The yoke carries the electric drive of a gate valve above its bonnet. Datum is the bonnet's top face, on the stem's axis, with x along the pipe.

Below: a round flange 190 across, a spigot 80 × 4, and four 13.5 mm holes at x ±66, y ±45. Above: the drive's face at z = 482, with a spigot 124.9 × 4 pointing down and four M12 threads on a 160 circle, at 45° to the axes. The stem, 36 mm, runs through the middle.

The drive pushes and pulls the stem with up to 56 kN and twists with 200 N m; both come back through your part. Between the faces, fitters must reach the packing gland: a plate 146 long in x and 70 wide, up to z = 66. Its two eye bolts at x ±58 rise from below the datum to z = 87 and swing outward in x. It is painted and stands outdoors. Yearly need: 300.

Thrust of 56 kN runs straight up and down, so I want two legs in line with it and an open window between them in x. A steel sand casting gives legs, foot and seat in one piece, parted at x = 0 with 1.5° of draft.

The legs are about 18 mm thick and taper from 96 to 84 wide, with a rib down each outer side. At the window's top the two legs alone have about 2,900 mm², so 56 kN gives 19 MPa.

The window reaches z = 312 and is about 104 wide at the top of the gland's plate, which leaves room for the 70 mm plate and a spanner. It continues down through the foot as a slot 54 wide, because the eye bolts stand there and must swing out. Above the window a solid column, bored 44 for the stem, carries the top.

At the bolts the foot is 23 thick and the top 45. An 80 mm bore below and a 125 mm recess above centre the neighbours. Milled lands give the bolts a flat seat.

The model, in build123d:

```python
"""Yoke."""

from math import cos, radians, sin, tan
from build123d import *

DRAFT = 1.5
FOOT_D = 190
FOOT_T = 23
FOOT_BOLT_X = 66
FOOT_BOLT_Y = 45
SPIGOT_D, SPIGOT_H = 80, 4  # centres the yoke
YOKE_H, WINDOW_H, YOKE_TOP_T, YOKE_TOP_W, YOKE_BORE, FOOT_LAND, TOP_LAND, LAND_H = 482, 312, 45, 146, 44, 53, 44, 10
MOUNT_CIRCLE, MOUNT_SPIGOT = 160, 125  # JB 2920 seat no. 3, 4 x M12
SLOPE = tan(radians(DRAFT))
UP, DOWN = (Align.CENTER, Align.CENTER, Align.MIN), (Align.CENTER, Align.CENTER, Align.MAX)


def under(x=0, y=0, z=0):
    return Location((x, y, z), (180, 0, 0))


def polar(r, angle):
    return r * cos(radians(angle)), r * sin(radians(angle))


def circle_of(d, n, start=0):
    return [polar(d / 2, start + 360 * k / n) for k in range(n)]


def corners(x, y):
    return [(x, y), (-x, y), (-x, -y), (x, -y)]


def bore(d, depth):
    Cylinder(d / 2, depth, align=DOWN, mode=Mode.SUBTRACT)


def drafted(x, y, r=0, draft=DRAFT):
    """An oblong of half sizes x and y, widest at y = 0, with corners r. Each use turns it by 90°, which puts its widest line on the parting x = 0."""
    with BuildSketch() as plan:
        end = x - y * tan(radians(draft))
        Polygon((x, 0), (end, y), (-end, y), (-x, 0), (-end, -y), (end, -y), align=None)
        if r:
            fillet(plan.vertices().filter_by(lambda v: abs(v.Y) > 1), r)
    return plan.sketch


FOOT_BOLTS = corners(FOOT_BOLT_X, FOOT_BOLT_Y)


def yoke_top():
    return Rot(0, 0, 90) * drafted(YOKE_TOP_W / 2 + 1, YOKE_TOP_W / 2, 14)


def yoke_casting(stock=0):
    """Two ribbed legs on a split foot, a column and the actuator's seat; parted at x = 0."""
    top = YOKE_H - YOKE_TOP_T
    with BuildPart() as yoke:
        with BuildSketch(Plane.XY.offset(-stock)):
            Circle(FOOT_D / 2)
        with BuildSketch(Plane.XY.offset(YOKE_H + stock - 60)):
            add(yoke_top())
        extrude(amount=60)
        with BuildSketch(Plane.XZ):
            add(drafted(FOOT_T + 4, FOOT_D), rotation=90)
            with Locations((0, YOKE_H)):
                add(drafted(YOKE_TOP_T + 4, FOOT_D), rotation=90)
        extrude(amount=FOOT_D, both=True, mode=Mode.INTERSECT)
        legs, column, ribs = [(FOOT_T, 48, 72), (WINDOW_H + 12, 42, 57)], [(WINDOW_H, 38, 49), (top, 38, 49)], [(FOOT_T, 9, 88), (top, 9, 58)]
        for rows in legs, column, ribs:
            for z, x, y in rows:
                with BuildSketch(Plane.XY.offset(z)):
                    add(drafted(y, x, 5), rotation=90)
            loft(ruled=True)
        fillet(yoke.edges(Select.NEW).filter_by(lambda e: e.length > 100), 3)
        for side in -1, 1:
            for x, grow in (0, 0), (side * FOOT_D, FOOT_D * SLOPE):
                half = [(27 + grow, -20), (27 + grow, FOOT_T + 4 - grow), (54 + grow, FOOT_T + 4 - grow), (39 + grow, WINDOW_H + grow)]
                with BuildSketch(Plane.YZ.offset(x)) as window:
                    Polygon(*half, *[(-y, z) for y, z in half[::-1]], align=None)
                    fillet(window.vertices(), 6)
            loft(ruled=True, mode=Mode.SUBTRACT)
    return yoke.part


with BuildPart() as yoke:
    add(yoke_casting())
    for x, z in (FOOT_LAND, FOOT_T), (TOP_LAND, YOKE_H - YOKE_TOP_T - LAND_H):  # lands for the bolts
        with Locations((0, 0, z)), GridLocations(2 * x + 50, 1, 2, 1):
            Box(50, FOOT_D, LAND_H, align=UP, mode=Mode.SUBTRACT)
    with Locations(under()):
        bore(SPIGOT_D, FOOT_T + 6)
        with Locations(FOOT_BOLTS):
            bore(13.5, FOOT_T)
    with Locations((0, 0, YOKE_H)):
        bore(MOUNT_SPIGOT, SPIGOT_H + 1)
        bore(YOKE_BORE, YOKE_H - WINDOW_H + 2)
        with Locations(circle_of(MOUNT_CIRCLE, 4, 45)):
            bore(13.5, YOKE_TOP_T)

result = yoke.part
```
